This removable panel closes the electronics bay of a wall-hung solar inverter and carries the householder's display. Places are (x from the middle, height above the seam with a lower cover), in mm.

- Case: 400 wide, top at 381.5, corners R18. The lower cover starts 0.6 below the seam.
- Squeeze 5 mm foam to 3.5 on the case's flange and on a bar under the seam. M4 threads in 8.5 mm stop collars, countersunk to 5.4 mm for the tips of the screw heads: (±60, 10), (±189, 10), (±189, 130.5), (±189, 251), (0, 370), (±150, 370).
- Screen lens 76 × 51 at (0, 155). Keys 12 square at (0, 118.2), (0, 92.8), (±22.7, 105.5). Light pipes 4 mm at (±11.15, 192.5), (±33.45, 192.5). An outside film seals them all.
- Display board on 5.4 mm press-in standoffs: (±53, 87.5), (±53, 195.5).
- Protective earth lead on an M4 stud, welded to the back at (110, 194.5).
- Outdoors, IP65; at the top and sides, no jet may strike the foam directly.
- 50,000 a year.

The foam must be squeezed evenly and shielded from jets at the top and sides, so the cover is a shallow pan. It is blanked and pressed from 2 mm 5052 aluminium, then powder coated; at 50,000 a year the dies pay, and pressed corners need no welding. The earth stud, a part of its own and not drawn here, is welded on before coating, with its thread and flange masked.

The rim is 17 mm deep overall. The flange lies 5.5 mm behind the face, so the rim overlaps the case walls by 11.5 mm, with 2 mm of clearance at each side. The seam edge has no rim, because one would strike the sealing bar.

Eleven 90° countersinks, 9 mm across, take the M4 heads flush. They are 1.25 mm deep and run into 6.5 mm holes, which leaves 0.75 mm of straight wall instead of a knife edge. Round each hole, a ring 1 mm wide rests on the stop collar.

The screen opening is 77 × 52 mm, 0.5 mm clear of the lens all round. The key openings are 12.4 mm square and leave 0.2 mm round each key.

The model, in CadQuery:

```python
"""Upper cover. Its outer face is z = 0, y points up, and y = 0 lies 66.5 above the seam. The heights in the constants count from 295.5 below the seam."""

import cadquery as cq

COVER_W, COVER_H, COVER_R, COVER_RIM, COVER_T = 408, 638, 20, 17, 2
COVER_BEND = 1.5
MID_Z, SEAM_Z, SEAM_GAP = 362, 295.5, 1.2
SCREW_X = 189
SCREW_TOP = 665.5
SEAM_TO_SCREW = 10
SEAM_SCREW_X = (-SCREW_X, -60, 60, SCREW_X)
UPPER_SCREWS = [(x, SCREW_TOP) for x in (-150, 0, 150)] + [(s * SCREW_X, z) for z in (546.5, 426) for s in (-1, 1)] + [(x, SEAM_Z + SEAM_TO_SCREW) for x in SEAM_SCREW_X]
COVER_HOLE, COVER_SINK = 6.5, 9
SCREEN_Z, SCREEN_W, SCREEN_H = 450.5, 77, 52
WINDOW_R = 1.5
LAMP_D, LAMP_PITCH, LAMP_Z = 4, 22.3, 488
LAMPS = [((i - 1.5) * LAMP_PITCH, LAMP_Z) for i in range(4)]
KEY_W = 12
KEY_R = 2
KEY_PLAY = 0.2
KEY_Z = 401
KEY_DX = 22.7
KEY_DZ = 12.7
KEYS = [(0, KEY_Z + KEY_DZ), (0, KEY_Z - KEY_DZ), (-KEY_DX, KEY_Z), (KEY_DX, KEY_Z)]
DISPLAY_POSTS = [(x, z) for x in (-53, 53) for z in (383, 491)]
STANDOFF_D = {3: 5.4, 4: 7.1}  # blind clinch standoffs


def about(points, centre=(0, MID_Z)):
    return [(p[0] - centre[0], p[1] - centre[1]) for p in points]


def cover_pan(way, screws):
    """A pan with a rim on three sides, open toward the seam; way is 1 above the seam and -1 below. Its face is z = 0."""
    seam = SEAM_Z - MID_Z + way * SEAM_GAP / 2
    other_side = cq.Workplane("XY").box(2 * COVER_W, COVER_H, 4 * COVER_RIM).translate((0, seam - way * COVER_H / 2, 0))
    return (
        cq.Workplane("XY")
        .rect(COVER_W, COVER_H)
        .extrude(-COVER_RIM)
        .edges("|Z")
        .fillet(COVER_R)
        .faces(">Z")
        .edges()
        .fillet(COVER_BEND + COVER_T)
        .faces("<Z")
        .shell(-COVER_T)
        .cut(other_side)
        .pushPoints(about(screws))
        .cskHole(COVER_HOLE, COVER_SINK, 90, depth=COVER_T)
    )


pan = cover_pan(1, UPPER_SCREWS)
window = (
    cq.Workplane("XY")
    .center(0, SCREEN_Z - MID_Z)
    .rect(SCREEN_W, SCREEN_H)
    .extrude(-COVER_T)
    .edges("|Z")
    .fillet(WINDOW_R)
)
keys = (
    cq.Workplane("XY")
    .pushPoints(about(KEYS))
    .rect(KEY_W + 2 * KEY_PLAY, KEY_W + 2 * KEY_PLAY)
    .extrude(-COVER_T)
    .edges("|Z")
    .fillet(KEY_R + KEY_PLAY)
)
cover = (
    pan.cut(window)
    .cut(keys)
    .pushPoints(about(LAMPS))
    .circle(LAMP_D / 2)
    .cutBlind(-COVER_T)
    .pushPoints(about(DISPLAY_POSTS))
    .circle(STANDOFF_D[3] / 2)
    .cutBlind(-COVER_T)
)

result = cover
```
